- Holds an encoder's read head in place behind a motor. Datum: floor of the motor's rear recess, z rearward, on the shaft axis.
- Motor: 26 mm hole in the floor; M3 threads at radius 21.5, at 60, 180 and 300°. An 8 mm shaft turns in the middle.
- Board: 56 across, 1.6 thick, underside at z 5.5. It slides in from +x, because the code disc is already on, and has a U-slot 12.4 wide, open toward -x. Screw holes at (-14, ±17) and (18, ±9.5) for 2.2 tapping screws, whose tips reach z 0.6.
- Read head on the board: two 2.0 pegs at (11, ±4), down to z 2.5. They must stop there, to put the optics on the disc's track at radius 11.
- A power socket stands on the -x side from radius 29.
- Up to 90 °C, damp air; 20,000 a year.

The read head's place depends on this part, so it is moulded in PBT-GF30, which hardly swells in damp air and keeps its shape when warm.

A 25.9 spigot centres the 2 mm plate in the bell's 26 mm hole. The plate is 54 across, 2 mm short of the socket.

Two forks stand at (11, ±4), open toward +x with flared mouths. Their slots are 2.06 wide, and their round ends stop the 2.0 pegs with the optics level with the track. The forks end at z 5, under the board, and grip 2.5 mm of each peg. Spigot and slots together let the head move 0.05 + 0.03 mm.

Four bosses, 5 across, carry the board at 5.5, high enough for the M3 heads to pass below it. Their 1.8 holes run right through to take the long tapping screws, and a 0.6 radius strengthens each root. A collar round the shaft stands in the board's slot and keeps the board's edge away from the moving neck.

CAD program (FreeCAD, mm):

```python
"""Encoder base."""

import math
import FreeCAD as App
import Part
from FreeCAD import Vector

MOULD_DRAFT = 1
LEAD_IN = 0.5
STUB_HOLE_D = 26
BOARD_T = 1.6
BASE_D, BASE_T, BASE_SPIGOT_H, BASE_SPIGOT_T, BASE_BORE, BASE_COLLAR_D, BASE_PLAY = 54, 2, 1.5, 1.5, 9, 12, 0.1
BASE_SCREW_R, BASE_SCREW_ANGLE = 21.5, 60
BOSS_D, BOSS_H, BOSS_HOLE_D, BOSS_ROOT_R = 5, 5.5, 1.8, 0.6
BOARD_SCREWS = [(-14, 17), (-14, -17)]
TRACK_R = 11
MODULE_PEGS = [(TRACK_R, 4), (TRACK_R, -4)]
EAR_X = 18
EAR_Y = 9.5
MODULE_SCREWS = [(EAR_X, EAR_Y), (EAR_X, -EAR_Y)]
FORK_W, FORK_L, FORK_H, FORK_SLOT = 5, 3, 3, 2.06
M3_CLEAR = 3.4


def polar(r, angle):
    return r * math.cos(math.radians(angle)), r * math.sin(math.radians(angle))


def slope(angle):
    return math.tan(math.radians(angle))


BASE_SCREWS = [polar(BASE_SCREW_R, BASE_SCREW_ANGLE + 120 * k) for k in range(3)]


def lathe_profile(points):
    """A face to revolve about z, from (radius, z) points."""
    return Part.Face(Part.makePolygon([Vector(r, 0, z) for r, z in points + points[:1]]))


def fork():
    """It takes one of the module's pegs from +x, through a flared mouth, and stops it at the origin."""
    half = FORK_SLOT / 2
    side = [(0, half), (FORK_L - 1.2, half), (FORK_L, half + LEAD_IN), (FORK_L, FORK_W / 2), (0, FORK_W / 2)]
    upper = Part.makePolygon([Vector(x, y, 0) for x, y in side])
    lower = Part.makePolygon([Vector(x, -y, 0) for x, y in reversed(side)])
    outer = Part.Arc(Vector(0, FORK_W / 2, 0), Vector(-FORK_W / 2, 0, 0), Vector(0, -FORK_W / 2, 0)).toShape()
    inner = Part.Arc(Vector(0, -half, 0), Vector(-half, 0, 0), Vector(0, half, 0)).toShape()
    outline = Part.Wire([outer] + lower.Edges + [inner] + upper.Edges)
    return Part.Face(outline).extrude(Vector(0, 0, FORK_H))


lean, top = slope(MOULD_DRAFT), BOSS_H + BOARD_T
spigot, collar, bore = (STUB_HOLE_D - BASE_PLAY) / 2, BASE_COLLAR_D / 2, BASE_BORE / 2
base = lathe_profile([(bore, 0), (spigot - BASE_SPIGOT_T, 0), (spigot - BASE_SPIGOT_T + BASE_SPIGOT_H * lean, -BASE_SPIGOT_H),
                      (spigot - LEAD_IN, -BASE_SPIGOT_H), (spigot, LEAD_IN - BASE_SPIGOT_H), (spigot, 0), (BASE_D / 2, 0),
                      (BASE_D / 2 - BASE_T * lean, BASE_T), (collar + (BOSS_H - BASE_T) * lean, BASE_T), (collar - BOARD_T * lean, top),
                      (bore + top * lean, top)]).revolve(Vector(0, 0, 0), Vector(0, 0, 1), 360)

boss_h = BOSS_H - BASE_T
bosses = [Part.makeCone(BOSS_D / 2, BOSS_D / 2 - boss_h * lean, boss_h, Vector(x, y, BASE_T))
          for x, y in BOARD_SCREWS + MODULE_SCREWS]
base = base.multiFuse(bosses).removeSplitter()
roots = [e for e in base.Edges if abs(e.CenterOfMass.z - BASE_T) < 0.01 and e.Length < BASE_D]
base = base.makeFillet(BOSS_ROOT_R, roots)

forks = [fork().translated(Vector(x, y, BASE_T)) for x, y in MODULE_PEGS]
base = base.multiFuse(forks).removeSplitter()

holes = [Part.makeCone(BOSS_HOLE_D / 2 - 0.05, BOSS_HOLE_D / 2, BOSS_H, Vector(x, y, 0))
         for x, y in BOARD_SCREWS + MODULE_SCREWS]
holes += [Part.makeCone(M3_CLEAR / 2, M3_CLEAR / 2 + BASE_T * lean, BASE_T, Vector(x, y, 0))
          for x, y in BASE_SCREWS]

result = base.cut(holes)
Part.show(result)
```
